A drag chain stands upright next to the end of a beam, and the beam slides up and down past it through 150 mm. The chain would lean forward, so the beam must carry something that keeps it in line. From the end of the beam's front extrusion, the chain's middle is 18.5 mm further out; it is 25 mm wide, and its front side runs 27 mm in front of the extrusion's face. That face is 20 mm high, with a slot for M4 nuts along its middle, and only its last 52 mm are free. The forces are a few newtons, but the two rub at up to 255 mm/s, indoors and dry. One is needed on each of 200 stages a year.

Rubbing decides the material: paint would wear off, so I use bare 1.5 mm stainless 304, laser-cut and bent twice.

A plate 40.5 mm wide screws to the extrusion's face. From it a strip 18.5 mm high steps forward just past the extrusion's end and then runs outward in front of the chain. Its inner face is 27 mm out, where the chain's front runs. The stepped part stays 2 mm from the chain's side, and the tab reaches 4.5 mm past its far edge, so the chain can't slip round it.

The screw holes are slots 9.5 mm long, but the fitter doesn't need them to shift the guide sideways to suit the chain: its nuts slide along the extrusion's slot, so round holes of 4.5 mm would do. The plate has a second row of slots 25 mm higher, which is above the extrusion's face and takes no screws.

The tab has no slot: one of 23 mm would hold nothing, and its edges would lie across 22.5 of the chain's 25 mm, where they would scrape it. The tab's own upper and lower edges cross the chain too, so its edges toward the chain are rounded to 0.5 mm, while the blank is still flat. The model below still has the plate's four slots.

CAD program (FreeCAD, mm):

```python
"""Chain guide."""

import math

import FreeCAD as App
import Part
from FreeCAD import Vector

CLEAR = {3: 3.4, 4: 4.5, 5: 5.5, 6: 6.6}
SHEET = 1.5
SHEET_R = 2.5  # outer corners
GUIDE_W, GUIDE_UP, GUIDE_DOWN, GUIDE_CUT = 40.5, 36, 11, 10  # its plate
GUIDE_STRIP, GUIDE_BEND, GUIDE_OUTREACH, GUIDE_END = 18.5, 45, 28.5, 76.5  # its cranked tab
GUIDE_SLOTS, GUIDE_ROWS, GUIDE_SLOT_L = (10, 30), (0, 25), 9.5
GUIDE_EDGE_R = 0.5  # the tab's edges toward the chain, which rub on it


def rounded_face(*corners):
    """The face through corners of (point, radius). A radius other than 0 rounds a square corner."""
    ends, arcs = [], []
    for i, (point, radius) in enumerate(corners):
        back = (corners[i - 1][0] - point).normalize()
        ahead = (corners[(i + 1) % len(corners)][0] - point).normalize()
        start, end = point + back * radius, point + ahead * radius
        middle = point + (back + ahead) * (radius * (1 - math.sqrt(0.5)))
        ends.append((start, end))
        arcs.append([Part.Arc(start, middle, end).toShape()] if radius else [])
    edges = []
    for i, arc in enumerate(arcs):
        edges += arc
        edges.append(Part.makeLine(ends[i][1], ends[(i + 1) % len(ends)][0]))
    return Part.Face(Part.Wire(edges))


def bent_section(*line, sheet=SHEET):
    """The section of a sheet that is bent square at each inner point of its middle line."""
    points = [Vector(x, y, 0) for x, y in line]
    directions = [(b - a).normalize() for a, b in zip(points, points[1:])]
    lefts = [Vector(-d.y, d.x, 0) * (sheet / 2) for d in directions]
    shifts = [lefts[0], *(a + b for a, b in zip(lefts, lefts[1:])), lefts[-1]]
    left_radii, right_radii = [0], [0]
    for before, after in zip(lefts, lefts[1:]):
        turns_left = before.cross(after).z > 0
        left_radii.append(sheet if turns_left else 2 * sheet)
        right_radii.append(2 * sheet if turns_left else sheet)
    left_radii.append(0)
    right_radii.append(0)
    left = [(p + s, r) for p, s, r in zip(points, shifts, left_radii)]
    right = [(p - s, r) for p, s, r in zip(points, shifts, right_radii)]
    return rounded_face(*left, *right[::-1])


def slot(x, z):
    """A slot through the plate, with its middle at x and z."""
    r = CLEAR[4] / 2
    a = GUIDE_SLOT_L / 2 - r
    outline = Part.Wire([
        Part.Arc(Vector(x + a, 0, z - r), Vector(x + a + r, 0, z), Vector(x + a, 0, z + r)).toShape(),
        Part.makeLine(Vector(x + a, 0, z + r), Vector(x - a, 0, z + r)),
        Part.Arc(Vector(x - a, 0, z + r), Vector(x - a - r, 0, z), Vector(x - a, 0, z - r)).toShape(),
        Part.makeLine(Vector(x - a, 0, z - r), Vector(x + a, 0, z - r)),
    ])
    return Part.Face(outline).extrude(Vector(0, -SHEET, 0))


GUIDE_LINE = [(GUIDE_W, -SHEET / 2), (GUIDE_BEND - SHEET / 2, -SHEET / 2), (GUIDE_BEND - SHEET / 2, SHEET / 2 - GUIDE_OUTREACH),
              (GUIDE_END, SHEET / 2 - GUIDE_OUTREACH)]


def make_chain_guide():
    """x runs outward from the plate's left edge, and the beam's front extrusion ends at x = 41. Its face is y = 0, with the front toward -y,
    and the middle of its slot is z = 0. The chain slides behind the tab."""
    strip = bent_section(*GUIDE_LINE).extrude(Vector(0, 0, GUIDE_STRIP))
    strip.translate(Vector(0, 0, -GUIDE_DOWN))
    corners = [e for e in strip.Edges if e.CenterOfMass.x > GUIDE_END - 0.01 and e.BoundBox.ZLength < 0.01]
    strip = strip.makeFillet(SHEET_R, corners)
    inner_y = SHEET - GUIDE_OUTREACH  # the tab's inner face
    rubbed = [e for e in strip.Edges
              if abs(e.CenterOfMass.y - inner_y) < 0.01 and e.CenterOfMass.x > GUIDE_BEND + SHEET + 0.01]
    strip = strip.makeFillet(GUIDE_EDGE_R, rubbed)  # all but its line at the bend; the rounding runs on to the plate

    plate = rounded_face(
        (Vector(0, 0, GUIDE_CUT - GUIDE_DOWN), 0),
        (Vector(GUIDE_CUT, 0, -GUIDE_DOWN), 0),
        (Vector(GUIDE_W, 0, -GUIDE_DOWN), 0),
        (Vector(GUIDE_W, 0, GUIDE_UP), SHEET_R),
        (Vector(0, 0, GUIDE_UP), SHEET_R),
    ).extrude(Vector(0, -SHEET, 0))
    guide = plate.fuse(strip).removeSplitter()
    return guide.cut([slot(x, z) for x in GUIDE_SLOTS for z in GUIDE_ROWS])


result = make_chain_guide()
Part.show(result)
```
